Each driven wheel of a mobile robot slides up and down on two vertical posts. We need the piece at the top of each post that centres the suspension spring and ends the upward stroke.

Datum is the underside of the steel deck; sizes run downwards.
- Post: 10 mm across, passing right up to the deck.
- Spring: 24 mm outside, 20.4 mm bore. Its upper end must lie at 2 mm. It presses with 58 N at ride height and 74 N at full rise.
- Ball bush on the post: 19 mm across, steel. Its upper end is at 31 mm at ride height, and must stop after rising 10 mm.

If the robot is tipped onto one wheel, the stop takes 325 N, and twice that in a knock. Indoors, with some damp. 1,200 a year.

The piece has two jobs on one axis, so it is a flanged sleeve. The bush starts at 31 mm and may rise 10, which makes the sleeve 21 mm long. Its 19 mm body matches the bush's face and stands in the spring's 20.4 mm bore with 0.7 mm all round.

The flange is 2 mm thick, which puts the spring's end where it is wanted, and 26 mm across, so the 24 mm coil rests on it fully. The spring holds the seat against the deck, and it needs no screw.

In a knock, 650 N lands on a ring from 10.2 to 18 mm across, about 173 mm². That is 3.8 MPa, easy for acetal, which is also quieter than steel against the bush and does not rust. The 10.2 mm bore slips over the post.

Everything is round about one axis, so it is turned from bar and parted off. A 0.5 mm chamfer leads it into the spring.

CAD program (build123d, mm):

```python
"""Spring seat."""

from functools import cache
from build123d import *

CHASSIS_Z = 70
CHASSIS_T = 6
GUIDE_D = 10
DROOP = 12
BUMP = 10
STOP_T = 2
BUSH_D = 19
BUSH_L = 55
SHIM_D = 26
SEAT_T = 2
DECK_Z = 176
FLOOR = CHASSIS_Z + CHASSIS_T
BUSH_Z = FLOOR + STOP_T + DROOP
SEAT_L = DECK_Z - BUSH_Z - BUSH_L - BUMP


def outline(*points, on=Plane.XZ):
    with BuildSketch(on) as sketch:
        with BuildLine():
            Polyline(*points, close=True)
        make_face()
    return sketch.sketch


@cache
def make_spring_seat():
    """Upside down. The spring holds it under the deck; its end stops the ball bush."""
    bore, r = GUIDE_D / 2 + 0.1, BUSH_D / 2
    with BuildPart() as seat:
        revolve(outline((bore, 0), (SHIM_D / 2, 0), (SHIM_D / 2, SEAT_T), (r, SEAT_T), (r, SEAT_L - 0.5), (r - 0.5, SEAT_L), (bore, SEAT_L)), Axis.Z)
    return seat.part


result = make_spring_seat()
```
